A 24 V brake coil of 1200 turns of 0.16 mm enamelled wire needs a former, 12,000 a year, that insulates it from its iron pot at about 120 °C. The pot's ring-shaped groove is 15.6 mm inside, 23.4 mm outside and 17.5 mm deep, and an armature lies flat across its mouth. A slot 6.6 mm wide runs down the whole pot from 11 mm radius outward; the coil's spliced leads leave there and must stay in line with it.

Wire, heat and thin walls point to glass-filled PA6 in a flame-retardant grade, injection-moulded. The bobbin is 17.1 mm long, 0.4 mm less than the groove is deep, so it never holds the armature off. It is 15.7 mm inside, opening to 16 mm at the inner end so that the core draws, and 23.2 mm outside.

The flanges are 0.8 mm thick and the tube is 17.5 mm across. That leaves a window of 2.85 × 15.5 = 44 mm². With enamel the wire is about 0.18 mm, so 1200 turns need 1200 × 0.18² = 39 mm².

The flanges would lock the part in a mould that opens along the axis. It therefore parts through the axis, and the flanges' inner faces slope by 0.04 mm to let go. A lug 6.2 mm wide on the inner flange reaches to 12.9 mm radius. It enters the pot's slot, keeps the coil from turning and shields the splices from the iron.

CAD program (CadQuery, mm):

```python
"""Brake bobbin. Its lug, along +x, clocks it in the pot's lead slot and shields the splices."""

import cadquery as cq

COIL_GROOVE = (15.6, 23.4)
LEAD_SLOT_W = 6.6
BOBBIN_WALL, BOBBIN_L, BOBBIN_LUG_AT = 0.8, 17.1, 12.9


def profile(*points):
    """A half section (radius, z), to be revolved about z."""
    return cq.Workplane("XZ").polyline(points).close()


BOBBIN_BORE, BOBBIN_OD = COIL_GROOVE[0] + 0.1, COIL_GROOVE[1] - 0.2
BOBBIN_TUBE = BOBBIN_BORE + 2 * BOBBIN_WALL + 0.2

bore, tube, outer, w = BOBBIN_BORE / 2, BOBBIN_TUBE / 2, BOBBIN_OD / 2, BOBBIN_WALL
bobbin = profile((bore + 0.15, 0), (outer, 0), (outer, w - 0.04), (tube, w), (tube, BOBBIN_L - w), (outer, BOBBIN_L - w + 0.04),
                 (outer, BOBBIN_L), (bore, BOBBIN_L)).revolve(360, (0, 0), (0, 1))
lug = cq.Workplane("XY", origin=(tube, 0, 0)).box(BOBBIN_LUG_AT - tube, LEAD_SLOT_W - 0.4, w - 0.04, centered=(False, True, False))

result = bobbin.union(lug)
```
